The live M6 output stud of a 12 V alternator is fixed to the rectifier's heat sink by a nut, 10 mm across flats, and leaves through the earthed aluminium end wall; an insulating distance piece is needed round the stud, between that nut and the wall. With the wall's inner face and the stud's axis as datum, the nut's face stands 3.8 mm in front, the wall's hole is 9.7 mm square with 2 mm corner radii and is lined by a separate insulator, and the flat land round it is 15 mm across. A second nut outside the wall keeps the piece in compression, two other supports hold the heat sink at the same level, the air is dusty, the stud may reach an estimated 150 °C (still to be tested), and we build 30,000 alternators a year.

This piece has to insulate, stay stiff under a tightened nut and keep its length when hot. BMC, a glass-filled thermoset, does all three; a thermoplastic such as nylon would creep at about 150 °C and let the joint loosen. At 30,000 a year it is compression moulded to its final shape.

It is a plain collar, 3.8 mm long. That length fills the space between nut and wall, so tightening the outer nut does not pull the heat sink out of level with its other two supports.

The wall's square hole measures 12.1 mm across its rounded corners. An outside diameter of 14 mm therefore covers it all round, by about 1 mm at the corners and 2.1 mm at the flats, and stays on the 15 mm land. The front face also carries the whole nut, which is 11.5 mm across corners.

The bore is 6.2 mm at the wall, to slide over the M6 stud. It widens toward the nut while the outside narrows, so the collar leaves cavity and core pin in one direction.

The model, in CadQuery:

```python
"""Inner bush."""

import math
import cadquery as cq

REAR_FLOOR_AT = 97.5
SINK_AT = 77
SINK_T = 10
SINK_REAR = SINK_AT + SINK_T
STUD_D = 6
BUSH_BORE = 6.2
BUSH_D = 14
STUD_NUT = (STUD_D, 10, 5.2)
STUD_WASHER = (6.4, 14, 1.5)
INNER_BUSH_AT = SINK_REAR + STUD_WASHER[2] + STUD_NUT[2]


def tan(degrees):
    return math.tan(math.radians(degrees))


bore = BUSH_BORE
outside = BUSH_D
length = REAR_FLOOR_AT - INNER_BUSH_AT

result = (
    cq.Workplane("XZ")
    .polyline([
        (bore / 2 + length * tan(1), -length),
        (outside / 2 - 0.1, -length),
        (outside / 2, 0),
        (bore / 2, 0),
    ])
    .close()
    .revolve(360, (0, 0, 0), (0, 1, 0))
    .faces("<Z")
    .edges(cq.selectors.RadiusNthSelector(-1))
    .fillet(0.5)
)
```
